In each of a notebook's two friction hinges the lid's steel curl turns on this part, which stands still in a post on the base. From the post's inner face the post is 1.9 mm thick outwards, with a 4.2 mm square hole; inwards, the curl spans 3.9 to 25.9 mm and has a bore of 3.9 mm, to be stretched by 0.1 mm for its grip. A 2 mm spring pin, 14.9 mm inwards, must cross the axis to stop the lid when flat. Friction reaches 0.66 N m, over 20,000 greased openings, and the yearly need is 200,000.

The grip depends on the diameter and must survive 20,000 rubbing turns, so the journal is ground to 4 mm on case-hardened 16MnCr5: a hard skin over a tough core. It is 26 mm long, just past the curl, and a 0.4 mm chamfer helps it into the tight bore.

Torque leaves through a square neck, 4.26 mm across and as long as the post is thick, pressed into the 4.2 mm hole so that it has no play. A 7 mm head, 1.2 thick, bears on the post's outer face. Heading forms head and neck from wire with little waste, which suits 200,000 a year; turning would still leave the square to mill.

In the plain journal 0.66 N m gives 16 x 660 / (3.14 x 64) = 53 MPa. The 2 mm cross hole is the weak section, but even four times that stress is only about 210 MPa.

The part in FreeCAD (millimetres):

```python
"""Hinge shaft."""

import FreeCAD as App
import Part
from FreeCAD import Vector

SHAFT_D, SHAFT_L, SHAFT_SQUARE, SHAFT_HEAD, SHAFT_HEAD_H = 4, 26, 4.2, 7, 1.2
SHAFT_NECK = SHAFT_SQUARE + 0.06  # ground, and pressed into the broached post
LEAF_X = 116.5
STOP_D = 2
POST_X = 131.4
POST_T = 1.9

shaft = Part.makeCylinder(SHAFT_D / 2, SHAFT_L, Vector(0, 0, -SHAFT_L))
bottom_edges = [e for e in shaft.Edges if e.BoundBox.ZMax < -SHAFT_L / 2]
shaft = shaft.makeChamfer(0.4, bottom_edges)
neck = Part.makeBox(
    SHAFT_NECK, SHAFT_NECK, POST_T, Vector(-SHAFT_NECK / 2, -SHAFT_NECK / 2, 0)
)  # carries the torque
head = Part.makeCylinder(SHAFT_HEAD / 2, SHAFT_HEAD_H, Vector(0, 0, POST_T))
shaft = shaft.multiFuse([neck, head]).removeSplitter()

stop_hole = Part.makeCylinder(
    STOP_D / 2,
    SHAFT_HEAD,
    Vector(0, -SHAFT_HEAD / 2, LEAF_X - POST_X),
    Vector(0, 1, 0),
)

result = shaft.cut(stop_hole)
Part.show(result)
```
